- Floor pan of a mechanical person scale: carries levers, dial movement and height rod. Dry rooms, hard floors; 20,000 a year.
- Datum: centre of the pan, y rearward, mm.
- Lever fulcrums at (±98, −172) and (±115, 152), up to 1,630 N on one. Each takes two 3 mm rivets, 11 apart, 11 inward along its lever; levers lean inward 14° (front) and 24° (rear).
- Movement: 3 mm rivets at (±26, 68) and (±26, 82).
- M5 clinch nuts: rod bracket (±44, 35), (±50, 172); zero screw (0, 168.6).
- Thumb wheel, 74 diameter, on that screw; rim 8 to 12.4 above the pan's underside, moves 1 down, 3.7 up. Reached from behind.
- Platform keepers at (±132, 80), (0, −118): 8 mm sleeves, 15 mm washers and screw heads underneath, not to hang below the pan while the scale is unloaded.
- Hold-down springs at (±132, 43).
- Adjusting screw at (4, 94.5), turned from below by fingertip.
- Rubber feet: 18 diameter, 9 high, 4 mm stems.
- Room: 398 × 334, narrowing forward 4.8° a side.

The heavy loads come down at four points near the rim, so the pan should pass them to the floor by the shortest way. I place eight feet, two by each fulcrum, the nearer one 25 to 28 mm away.

The pan is drawn from 1.5 mm S355, with a 27 mm wall that stiffens the floor. The bottom radius is 4.5 mm inside, three thicknesses, and the plan corners are large, so it draws without tearing. All holes are pierced after the draw, because the fulcrums' places set the scale's accuracy.

Three cups, 6 mm high with 35° sides, are drawn upward for the keepers. Washers and screw heads sit inside them while the scale is unloaded, and 12 mm holes leave the sleeves 2 mm free all round.

A 72 mm slot in the rear wall lets the thumb wheel out over its whole travel, with nothing to spare at the top. A 20 mm hole admits a fingertip to the adjusting screw. The pan is powder coated black, with the clinch holes masked.

The part in CadQuery (millimetres):

```python
"""Base."""

from math import cos, radians, sin, tan
import cadquery as cq

SHEET = 1.5
CLINCH_H = 2
RIVET_HOLE = 3.2
CLINCH_HOLE = 6.4
HOOK_HOLE = 3.5
LENGTH, WIDTH, TAPER = 396, 314, 4.8
REAR_BOW, FRONT_BOW, REAR_CORNER, FRONT_CORNER = 275, 390, 52, 70
TAB_X = 132
RIB_Y = (-10, -118)
FOOT_H = 9
FOOT_STEM = 4
FEET = [(s * x, y) for x, y in ((70, -171), (126, -130), (146, 120), (92, 161)) for s in (-1, 1)]
BASE_INSET, BASE_H, BASE_R = 4, 27, 6
FLOOR_Z = FOOT_H + SHEET
HOLD_Y = 43
KEEPER_Y = 80
KEEPER_HOLE = 12
KEEPERS = [(-TAB_X, KEEPER_Y), (TAB_X, KEEPER_Y), (0, RIB_Y[1])]
CUP_R = 10.5
CUP_H = 6
CUP_SLOPE = 35
KNIFE_Z = 51
LONG_X, LONG_Y, LONG_ANGLE, SHORT_ANGLE = 98, -172, 14, 24
LONG_LINK = 189
LONG_SPRING = 351
SHORT_LINK = 154
FULCRUM_RIVETS = [(-5.5, 11), (5.5, 11)]
LINK_X = LONG_X - LONG_LINK * sin(radians(LONG_ANGLE))
LINK_Y = LONG_Y + LONG_LINK * cos(radians(LONG_ANGLE))
SPRING_Y = LONG_Y + LONG_SPRING * cos(radians(LONG_ANGLE))
LONG = [cq.Location((s * LONG_X, LONG_Y, KNIFE_Z), (0, 0, 1), 90 + s * LONG_ANGLE) for s in (-1, 1)]
SHORT = [cq.Location((s * LINK_X, LINK_Y, KNIFE_Z), (0, 0, 1), -90 - s * SHORT_ANGLE) * cq.Location((-SHORT_LINK, 0, 0)) for s in (-1, 1)]
FULCRUMS = LONG + SHORT
BASE_RIVETS = [(p * cq.Location((along, across, 0))).toTuple()[0][:2] for p in FULCRUMS for across, along in FULCRUM_RIVETS]
WHEEL_H = 5.5
ZERO_RUN_OUT = 2.4
ZERO_DOWN = 1
ZERO_UP = 3.7
WHEEL_Z = FLOOR_Z + CLINCH_H + ZERO_RUN_OUT + ZERO_DOWN
WHEEL_SLOT = (72, WHEEL_Z - 0.3, WHEEL_Z + WHEEL_H + ZERO_UP, 3.5)
FRAME_RIVETS = [(x, y) for x in (-26, 26) for y in (68, 82)]
CRANK_Y = 100
CRANK_WEB = 8.5
SPAN_X = 4
SPAN_HEAD = (12, 3)
SPAN_SPRING = dict(wire=0.8, outer=6.5, active_coils=4, free_length=13, fitted_length=9.75)
SPAN_HOLE = 20
SPAN_SEAT = CRANK_WEB - SHEET / 2 - 2 - SPAN_SPRING["fitted_length"]
PRONG_SCREW = (44, 35)
HEEL_SCREW = (50, 172)
BRACKET_SCREWS = [(s * x, y) for x, y in (PRONG_SCREW, HEEL_SCREW) for s in (-1, 1)]


def outline(inset, height):
    """The plan of the base, extruded up from z = 0."""
    half, lean = WIDTH / 2 - inset / cos(radians(TAPER)), LENGTH * tan(radians(TAPER))
    body = (
        cq.Workplane("XY")
        .polyline([(half - lean, -LENGTH), (half + lean, LENGTH), (-half - lean, LENGTH), (lean - half, -LENGTH)])
        .close()
        .extrude(height)
    )
    for y, bow in ((LENGTH / 2 - REAR_BOW, REAR_BOW), (FRONT_BOW - LENGTH / 2, FRONT_BOW)):
        body = body.intersect(cq.Workplane("XY", origin=(0, y, 0)).circle(bow - inset).extrude(height))
    body = body.edges("|Z").edges(">Y").fillet(REAR_CORNER - inset)
    return body.edges("|Z").edges("<Y").fillet(FRONT_CORNER - inset)


def base_form(skin):
    """The drawn pan with the keepers' cups, at its outside (skin 0) or inside (skin SHEET)."""
    top = CUP_R + skin * tan(radians(CUP_SLOPE / 2))
    foot = top + CUP_H / tan(radians(CUP_SLOPE))
    cup = (
        cq.Workplane("XZ")
        .polyline([(0, CUP_H), (top, CUP_H), (foot, 0), (foot + 1.8, 0), (foot + 1.8, -1), (0, -1)])
        .close()
        .revolve(360, (0, 0, 0), (0, 1, 0))
        .edges(cq.selectors.RadiusNthSelector(1))
        .fillet(4.5 - skin)
        .faces(">Z")
        .edges()
        .fillet(3 + skin)
    )
    pan = outline(BASE_INSET + skin, BASE_H - skin).faces("<Z").edges().fillet(BASE_R - skin)
    for x, y in KEEPERS:
        pan = pan.cut(cup.translate((x, y, 0)))
    return pan.translate((0, 0, skin))


BASE_HOLES = [(FOOT_STEM, FEET), (RIVET_HOLE, BASE_RIVETS + FRAME_RIVETS), (CLINCH_HOLE, [*BRACKET_SCREWS, (0, SPRING_Y)]), (KEEPER_HOLE, KEEPERS),
              (SPAN_HOLE, [(SPAN_X, CRANK_Y + SPAN_SEAT - SPAN_HEAD[1] / 2)]),  # a fingertip rolls the span screw from below
              *[(d, [(-TAB_X, HOLD_Y + y), (TAB_X, HOLD_Y + y)]) for d, y in ((HOOK_HOLE, 3.5), (10, -6.5))]]  # a spring's hook is drawn down through the last

width, low, high, radius = WHEEL_SLOT
base = base_form(0).cut(base_form(SHEET))
for d, places in BASE_HOLES:
    base = base.cut(cq.Workplane("XY").pushPoints(places).circle(d / 2).extrude(CUP_H + SHEET))

wheel_slot = (
    cq.Workplane("XY")
    .box(width, LENGTH, high - low, centered=(True, False, True))
    .edges("|Y")
    .fillet(radius)
    .translate((0, 0, (low + high) / 2 - FOOT_H))
)

result = base.cut(wheel_slot)
```
